- This part holds both bearings of a small fan motor in line and carries the stator. Heights are from its lower end.
- Bearings: two 693 (3 x 8 x 4 mm, inner ring 4.8 mm across), outer faces at 0 and 24 mm. A 2.6 N preload pushes them toward each other. They are bonded in.
- Stator: 10 mm bore, glued on, lower face at 13.5 mm.
- Circuit board with an 11.3 mm hole, slipped over from above to 5.5 mm.
- Below 5.5 mm, glass-filled plastic is moulded round the part and must hold it lengthwise.
- Motor torque is about 10 mN·m; the rotor turns at 16,000 rpm in air up to 40 °C.
- Needed: 500,000 a year.

Two thin bearing rings must share one axis, so I turn the tube from free-cutting brass C360 and bore both seats to 8.02 mm. The rings slip in without being squeezed, and retaining compound fills the gap.

The through bore is 7 mm. That leaves a 0.5 mm shoulder behind each outer ring to take the preload, well clear of the 4.8 mm inner ring.

Outside, the lower 13.5 mm is 11 mm across, and the step above it stops the stator at its height. The neck is 9.96 mm, which leaves 0.02 mm all round for glue and 0.97 mm of wall outside the upper seat. A groove 2 mm wide and 0.5 mm deep, 2 mm from the lower end, fills with plastic and keys the tube lengthwise. The torque is only about 2 N at the surface, so the moulding's grip can hold it. Small chamfers lead the bearings in.

The part in CadQuery (millimetres):

```python
"""Bearing tube."""

import cadquery as cq

BEARING_D = 8
BEARING_W = 4
SEAT_D = BEARING_D + 0.02  # the thin rings slip in, and are bonded on their shoulders with retaining compound
TUBE_BOTTOM, TUBE_TOP, TUBE_D, TUBE_FOOT_D, TUBE_BORE = 9, 33, 10, 11, 7
TUBE_NECK_D, TUBE_GROOVE = TUBE_D - 0.04, (2, 4)  # room for the stator's glue; the groove keys the tube in the frame
STACK_Z = 22.5


def sleeve(bore, d, length):
    return cq.Workplane("XY").circle(d / 2).circle(bore / 2).extrude(length)


length, shoulder = TUBE_TOP - TUBE_BOTTOM, STACK_Z - TUBE_BOTTOM
tube = (
    cq.Workplane("XY")
    .circle(TUBE_FOOT_D / 2)
    .extrude(shoulder)
    .faces(">Z")
    .workplane()
    .circle(TUBE_NECK_D / 2)
    .extrude(length - shoulder)
    .cut(sleeve(TUBE_D, TUBE_FOOT_D + 1, TUBE_GROOVE[1] - TUBE_GROOVE[0]).translate((0, 0, TUBE_GROOVE[0])))
)
for end in (">Z", "<Z"):
    tube = tube.faces(end).workplane().cboreHole(TUBE_BORE, SEAT_D, BEARING_W)
tube = tube.faces(">Z").edges().chamfer(0.2)
tube = tube.faces("<Z").edges(cq.selectors.RadiusNthSelector(0)).chamfer(0.2)

result = tube
```
